Please design the stationary gear round which a desktop robot's turning motor walks. Yearly need: 20,000.

It stands on a flat steel stack, which is height zero, around a 23 mm shaft with a flat at 0°, about 10.5 mm from the axis. Four 2.9 x 38 mm screws at radius 20.3 mm, at 45, 135, 240 and 300°, clamp it; they must bite at least 6 mm into posts whose mouths lie 25.5 mm below zero.

The pinion has 20 teeth of module 0.8 and a 20° pressure angle, on 40 mm centres. Its teeth span 1.5 to 9 mm, and it slides in from above without being seen. The ratio must be 4:1, and the force on the teeth reaches 14 N.

A slotted infrared sensor rides round above the gear at radius 29.5 mm. Its 3 mm slot is open downward from 9.3 to 14.5 mm. It must count 24 marks a turn and recognise the one at 270° as home. The deck's underside turns at 13 mm, and its bearing housing, 37 mm across, at 9.5 mm.

A 4:1 ratio on a 20-tooth pinion gives 80 teeth and a 64 mm pitch circle. I mould the gear in acetal, which runs quietly and needs no cutting. It is coloured with carbon black, so that the vanes stop infrared light, which many black dyes let through.

The teeth are 6 mm high, and the top 1 mm tapers to thin stubs so that the pinion finds its mesh. At 14 N, with 5 mm of full tooth, the root sees about 6 x 14 x 1.8 / (5 x 1.75²) = 10 MPa.

A 2.2 mm web joins the rim to a hub with a flatted bore. Four bosses carry the screw force down to the steel. The heads sit on the web at 5.7 mm, which leaves 6.8 mm of thread in the posts.

Twenty-four vanes, 1.4 mm thick, rise to 12.3 mm, 0.7 mm under the deck. One is 5 mm wide, the others 2.5 mm; that one is home.

CAD program (CadQuery, mm):

```python
"""Fixed gear. The top of the steel stack, the brief's height zero, is at z = 40."""

import math
import cadquery as cq

wall = 2.2
draft = 0.6
clear_d = 3.3
stack_screw_r = 20.3
stack_angles = (45, 135, 240, 300)
low_bearing, low_bearing_z = (50, 65, 7), 18  # 6810
shaft_d = 23
shaft_flat = 10.5
shaft_flange_t = 3
tooth_lead = 1
ballast_t = 4
ballast_count = 3
gear_module = 0.8
gear_teeth = 80
gear_z = 42.5
gear_w = 6
gear_web_z = 43.5
vane_r = 29.5
vane_count = 24
deck_z = 53


def polar(r, angle):
    return r * math.cos(math.radians(angle)), r * math.sin(math.radians(angle))


slope = math.tan(math.radians(draft))
low_top_z = low_bearing_z + low_bearing[2]
ballast_z = low_top_z + shaft_flange_t
stack_top_z = ballast_z + ballast_count * ballast_t
stack_screws = [polar(stack_screw_r, angle) for angle in stack_angles]


def boss(spots, d, root, tip):
    """Drafted round posts, d across at their tips. Subtracted, they are cored wells."""
    radii = (d / 2 + abs(tip - root) * slope, d / 2)
    post = cq.Solid.makeCone(*(radii if tip > root else radii[::-1]), abs(tip - root), cq.Vector(0, 0, min(root, tip)))
    return cq.Workplane("XY").pushPoints(spots).eachpoint(lambda loc: post.moved(loc))


def gear_outline(z, module, teeth, thinning=0.08, pointed=False):
    """Involute teeth of 20 degrees, one of them on +x. pointed: the thin, low stubs in which their lead-ins end."""
    pitch_r, pressure = module * teeth / 2, math.radians(20)
    base_circle, root_r, tip_r = pitch_r * math.cos(pressure), pitch_r - 1.25 * module, pitch_r + module

    def half_tooth(r):
        roll = math.acos(min(base_circle / r, 1))
        return math.degrees((math.pi * module / 2 - thinning) / (2 * pitch_r) + math.tan(pressure) - pressure - math.tan(roll) + roll)

    flank = [(r, half_tooth(r)) for r in (root_r, pitch_r, tip_r)]
    if pointed:
        flank = [((root_r + r) / 2 - (r - root_r) / 20, angle / 2.5) for r, angle in flank]
    outline = cq.Workplane("XY", origin=(0, 0, z))
    for k in range(teeth):
        rising, falling = ([polar(r, 360 * k / teeth + side * angle) for r, angle in flank] for side in (-1, 1))
        outline = outline.lineTo(*rising[0]) if k else outline.moveTo(*rising[0])
        outline = outline.threePointArc(*rising[1:]).lineTo(*falling[-1]).threePointArc(falling[1], falling[0])
    return outline.close()


def pointed_gear(teeth, back, tip):
    """A spur gear whose teeth are pointed at one end, so that they find their mesh as they slide in."""
    full_z = tip - math.copysign(tooth_lead, tip - back)
    full = gear_outline(full_z, gear_module, teeth)
    stubs = gear_outline(tip, gear_module, teeth, pointed=True)
    lead_in = cq.Solid.makeLoft([full.val(), stubs.val()], True)
    return full.extrude(back - full_z).union(cq.Workplane(obj=lead_in))


top, web_top, hub, rim = gear_z + gear_w, gear_web_z + wall, shaft_d / 2 + 2.4, vane_r - 1
part = (
    pointed_gear(gear_teeth, gear_z, top)
    .cut(boss([(0, 0)], 2 * rim, top, web_top))
    .cut(boss([(0, 0)], 2 * rim, gear_z, gear_web_z))
    .union(boss([(0, 0)], 2 * hub, web_top, top))
    .union(boss([(0, 0)], 2 * hub, gear_web_z, stack_top_z))
    .union(boss(stack_screws, 7.4, gear_web_z, stack_top_z))
)

# vanes by which the home sensor checks the count of steps; the wide one is home
vane_h, vane_step = deck_z - 0.7 - top, 360 / vane_count
home = cq.Workplane("XY", origin=(0, 0, top)).center(0, -vane_r).rect(5, 1.4).extrude(vane_h, taper=draft)
vanes = (
    cq.Workplane("XY", origin=(0, 0, top))
    .polarArray(vane_r, vane_step - 90, 360 - 2 * vane_step, vane_count - 1)
    .rect(1.4, 2.5)
    .extrude(vane_h, taper=draft)
)
part = part.union(home).union(vanes)

# the shaft's seat, a round with a flat
seat_r, seat_flat = (shaft_d + 0.4) / 2, shaft_flat + 0.17
seat_y = math.sqrt(seat_r**2 - seat_flat**2)
seat = (
    cq.Workplane("XY", origin=(0, 0, stack_top_z))
    .moveTo(seat_flat, seat_y)
    .threePointArc((-seat_r, 0), (seat_flat, -seat_y))
    .close()
    .extrude(top - stack_top_z, taper=draft)
)
screw_holes = (
    cq.Workplane("XY", origin=(0, 0, stack_top_z))
    .pushPoints(stack_screws)
    .circle(clear_d / 2)
    .extrude(top - stack_top_z)
)

result = part.cut(seat).cut(screw_holes)
```
